To tell nine motor turns apart, a robot joint reads a second magnet on a small gear that must turn 10/9 times as fast as the motor, up to 2,100 rpm. It is driven by a 40-tooth gear of module 0.6 and 20°, 2 mm wide, with teeth thinned by 0.13 mm, whose axis is 22.8 mm away; with that gear's rear face as z = 0, forward positive, a 4 x 9 x 4 mm ball bearing starts at 3.5 mm, beyond a fixed plate with a 7.6 mm hole from 2.5 to 3.5 mm. A sensor chip faces the gear at z = -3.6 mm and reads a 3 x 2 mm disc magnet about 1 mm away; there is no load but friction, and 1,000 are needed a year.

The speed ratio asks for 40 x 9/10 = 36 teeth, which also gives the 22.8 mm centre distance. With no real load, I mould gear, magnet holder and axle in one piece of glass-filled PBT. It holds its size and needs no grease.

Thinning the teeth by 0.13 mm keeps the mesh free despite moulding scatter. Total play is 0.26 / 10.8 rad = 1.4°. Successive motor turns differ by 40° here, so the reading stays clear.

The magnet sits in a 3.12 mm pocket in a 7 mm hub, flush at z = -2.5 mm, 1.1 mm from the chip. A 5.4 mm collar passes through the fixed plate and meets only the bearing's inner ring. Beyond it a 3.88 mm stub leaves a glue gap in the 4 mm bore.

A 1.6 mm hole runs through the middle and keeps the stub's wall near 1.1 mm, so it shrinks evenly. Small fillets join hub and collar to the gear.

The part in build123d (millimetres):

```python
"""Idler gear."""

from math import acos, cos, degrees, pi, radians, sin, tan
from build123d import *

EDGE = 0.3
BOND = 0.12
SMALL = (4, 9, 4)  # 684
PRESSURE_ANGLE = 20
Z_SEAT = 20.5  # rear face of the ball bearing, from the joint's rear face
SENSE_MODULE = 0.6
IDLER_TEETH = 36
SENSE_THINNING = 0.13
SENSE_W = 2
SENSE_DEDENDUM = 1.35  # modules
SENSE_MAGNET = (6, 2.5)
SENSE_FILLET = 0.5
IDLER_MAGNET, IDLER_HUB_D = (3, 2), 7  # small and far off, so that it turns the rotor's reading by 0.1 degrees only
IDLER_COLLAR_D, IDLER_CORE_D = 5.4, 1.6
Z_SENSE = 17  # rear face of the gear's teeth, likewise; the part itself is drawn with this face at z = 0


def polar(r, angle):
    return r * cos(radians(angle)), r * sin(radians(angle))


def chamfered(points):
    """Corners (r, z), where (r, z, c) stands for one with a chamfer c."""
    out = []
    for k, (r, z, *c) in enumerate(points):
        here = Vector(r, z)
        for other in (points[k - 1], points[(k + 1) % len(points)]) if c else ():
            end = here + (Vector(*other[:2]) - here).normalized() * c[0]
            out.append((round(end.X, 4), round(end.Y, 4)))
        out += [] if c else [(r, z)]
    return out


def section(points):
    """The half section of a turned piece, ready to revolve."""
    with BuildSketch(Plane.XZ) as sketch:
        with BuildLine():
            Polyline(*chamfered(points), close=True)
        make_face()
    return sketch.sketch


def flank(module, teeth, shift, thinning, root_d, tip_d, count=6):
    """One involute flank from root to tip: (radius, angle from the tooth's middle)."""
    alpha = radians(PRESSURE_ANGLE)
    base = module * teeth / 2 * cos(alpha)
    half = (pi / 2 + 2 * shift * tan(alpha) - thinning / module) / teeth + tan(alpha) - alpha
    first, last = (tan(acos(base / max(d / 2, base))) for d in (root_d, tip_d))
    rolls = [(first**1.5 + (last**1.5 - first**1.5) * k / (count - 1)) ** (2 / 3) for k in range(count)]
    return [(r := base * (1 + t * t) ** 0.5, degrees(half - t + acos(base / r))) for t in rolls]


def gear(module, teeth, shift, thinning, root_d=None, tip_d=None):
    """A spur gear's outline, with a tooth on +x."""
    root_d = root_d or module * (teeth - 2.5 + 2 * shift)
    tip_d = tip_d or module * (teeth + 2 + 2 * shift)
    side, pitch = flank(module, teeth, shift, thinning, root_d, tip_d), 360 / teeth
    (foot_r, foot), (_, top) = side[0], side[-1]
    with BuildSketch() as sketch:
        with BuildLine():
            for a in (pitch * k for k in range(teeth)):
                for way in (-1, 1):
                    Spline(*[polar(r, a + way * t) for r, t in side])
                    if foot_r > root_d / 2 + 0.001:
                        Line(polar(root_d / 2, a + way * foot), polar(foot_r, a + way * foot))
                ThreePointArc(*[polar(tip_d / 2, a + t) for t in (-top, 0, top)])
                ThreePointArc(*[polar(root_d / 2, a + t) for t in (foot, pitch / 2, pitch - foot)])
        make_face()
    return sketch.sketch


def vernier_outline(teeth):
    return gear(SENSE_MODULE, teeth, 0, SENSE_THINNING, SENSE_MODULE * (teeth - 2 * SENSE_DEDENDUM))


collar, stub = Z_SEAT - Z_SENSE, (SMALL[0] - BOND) / 2
seat, floor, nose = (IDLER_MAGNET[0] + BOND) / 2, IDLER_MAGNET[1] - SENSE_MAGNET[1], -SENSE_MAGNET[1]
with BuildPart() as wheel:
    extrude(vernier_outline(IDLER_TEETH), amount=SENSE_W)
    revolve(section([(0, floor), (seat, floor), (seat, nose, EDGE), (IDLER_HUB_D / 2, nose), (IDLER_HUB_D / 2, SENSE_W), (IDLER_COLLAR_D / 2, SENSE_W),
                     (IDLER_COLLAR_D / 2, collar), (stub, collar), (stub, collar + SMALL[2], EDGE), (0, collar + SMALL[2])]), Axis.Z)
    Hole(IDLER_CORE_D / 2)
    fillet([e for e in wheel.edges().filter_by(GeomType.CIRCLE) if (round(2 * e.radius, 2), round(e.center().Z, 2)) in ((IDLER_HUB_D, 0), (IDLER_COLLAR_D, SENSE_W))], SENSE_FILLET)

result = wheel.part
```
